A robot's index finger is bent and swung by two screw actuators; this is the rod that leaves each of them. Measure from the centre of its outer bearing.

- Outer end: carries a spherical bearing, 6.5 mm outside, ring 2.6 mm wide.
- Finger: with the finger straight, its pivot lies 7.4 mm behind and 4.2 mm below the bearing. A lug of 4 mm radius turns there, so its front comes 3.4 mm from the rod's line.
- Guide bore 7 mm.
- Nut: M6 x 0.5, spigot 5.5 mm long, its head against the rod's end face at 30.5 mm. A key on the head, opposite the dowel and in line with the bearing's axis, runs in a groove of the actuator and keeps the rod from turning.
- A greased 4 mm lead screw enters up to 16.6 mm from that face.
- A 2 mm dowel at 11.7 mm, standing out on one side, moves a sensor that must stay free of grease.
- 85 N lasting, 141 N at peak, both ways. Yearly need: 400.

The lug sets the shape. It leaves 3.4 mm beside the rod's line, and the round shank needs 3.47 mm. The lug's lower edge is 4.2 + 4 = 8.2 mm below the bearing, so the round part starts 10 mm down, and a flat neck, 3.6 x 2.6 mm, goes on from there. At peak the neck sees 141 / 9.4 = 15 MPa.

The eye has a 4.1 mm radius, which leaves 0.85 mm round the bearing; the two sides together carry about 32 MPa. The bearing is pressed into a seat 0.02 mm under its size.

I turn the shank to 6.94 mm from stainless 303 and mill neck and eye afterwards. For this, and for the dowel's hole, the rod is screwed home on a gauge; the nut's key is milled on the matching gauge, so that key, bearing and dowel line up. The bar must be thicker than the shank, since the eye is 8.2 mm wide. Inside are the M6 x 0.5 thread and a 4.2 mm bore, 17.1 mm deep, that clears the screw. The dowel's hole is blind and ends in solid metal, so no grease gets through as long as the bore's bottom is flat. Only 0.7 mm of metal is left between the two, and a common drill's point, 1.3 mm long, would break through; so I finish the bore with a flat-ended tool.

The model, in FreeCAD:

```python
"""Index rod."""

import math

import FreeCAD as App
import Part
from FreeCAD import Vector

PRESS = 0.02  # the spherical bearing's seat is reamed so much under size
PIN_SEAT = 2  # the dowel is p6, tight in a hole of nominal size
RUN = 0.03  # play of the rod in its guide, on each side
ROD_D = 7
ROD_LENGTH = 30.5
NUT_SPIGOT = (6, 0.5, 5.5)
NUT_SEAT = NUT_SPIGOT[2] + 1, NUT_SPIGOT[2] + 2  # the rod is tapped and drilled so deep
INDEX_ROD_EYE = (4.1, -10)
ROD_BORE = (4.2, 17.1)
BALL_JOINT = (3, 6.5, 2.6, 5)  # spherical plain bearing: bore, outside, ring width, ball width
SENSOR_PIN = Vector(-0.7, 0, -11.7)  # the bottom of a blind hole in the rod's solid end; this pin moves the plunger and nothing else
X = Vector(1, 0, 0)
Z = Vector(0, 0, 1)


def turned(*points):
    """Revolves a profile of (radius, z) about z."""
    corners = [Vector(r, 0, z) for r, z in points]
    return Part.Face(Part.makePolygon(corners + corners[:1])).revolve(Vector(0, 0, 0), Z, 360)


def hole(d, at, way, depth):
    return Part.makeCylinder(d / 2, depth, at, way)


def lead_in(d, at, way, size=0.3):
    """The chamfer or countersink at the mouth of a hole."""
    return Part.makeCone(d / 2 + size, d / 2, size, at, way)


def reamed(d, at, way, depth, mouth=0.3):
    return hole(d, at, way, depth).fuse(lead_in(d, at, way, mouth))


def rod_profile(shoulder):
    radius = ROD_D / 2 - RUN
    return (radius - 0.3, -ROD_LENGTH), (radius, 0.3 - ROD_LENGTH), (radius, shoulder)


def rod_shank(shoulder):
    """The round part of a push rod, with its origin in the eye."""
    foot, (thread_d, pitch, _) = Vector(0, 0, -ROD_LENGTH), NUT_SPIGOT
    shank = turned((0, -ROD_LENGTH), *rod_profile(shoulder), (0, shoulder))
    for tool in (
        hole(thread_d, foot, Z, NUT_SEAT[0]),
        hole(thread_d - pitch, foot, Z, NUT_SEAT[1]),
        hole(ROD_BORE[0], foot, Z, ROD_BORE[1]),
        hole(PIN_SEAT, SENSOR_PIN, -X, ROD_D),
        hole(PIN_SEAT - 0.2, SENSOR_PIN, X, 0.8),
    ):
        shank = shank.cut(tool)
    return shank


def eye_plate(radius, shoulder, half):
    """The flat eye on its neck, with a fillet on each side where they meet."""
    neck, corner_z, fillet = 1.8, -3.7, 1.6
    # the eye's arc runs through its top and the two corners of the neck
    centre_z = (radius**2 - neck**2 - corner_z**2) / (2 * (radius - corner_z))
    arc_radius = radius - centre_z
    fillet_y = neck + fillet
    drop = math.sqrt((arc_radius + fillet) ** 2 - fillet_y**2)
    fillet_z = centre_z - drop
    share = arc_radius / (arc_radius + fillet)
    # halfway round the fillet, between the neck and the eye
    angle = math.atan2(drop, fillet_y) / 2
    mid_y = fillet_y - fillet * math.cos(angle)
    mid_z = fillet_z + fillet * math.sin(angle)

    def side(sign):
        return [
            Vector(-half, sign * y, z)
            for y, z in (
                (neck, shoulder),
                (neck, fillet_z),
                (mid_y, mid_z),
                (fillet_y * share, centre_z - drop * share),
            )
        ]

    a, b = side(-1), side(1)
    edges = [
        Part.LineSegment(a[0], a[1]),
        Part.Arc(a[1], a[2], a[3]),
        Part.Arc(a[3], Vector(-half, 0, radius), b[3]),
        Part.Arc(b[3], b[2], b[1]),
        Part.LineSegment(b[1], b[0]),
        Part.LineSegment(b[0], a[0]),
    ]
    profile = Part.Wire([edge.toShape() for edge in edges])
    return Part.Face(profile).extrude(X * (2 * half))


half, (radius, shoulder) = BALL_JOINT[2] / 2, INDEX_ROD_EYE
rod = rod_shank(shoulder).fuse(eye_plate(radius, shoulder, half)).removeSplitter()
rod = rod.cut(reamed(BALL_JOINT[1] - PRESS, Vector(half, 0, 0), -X, 2 * half, 0.2))

result = rod.removeSplitter()
Part.show(result)
```
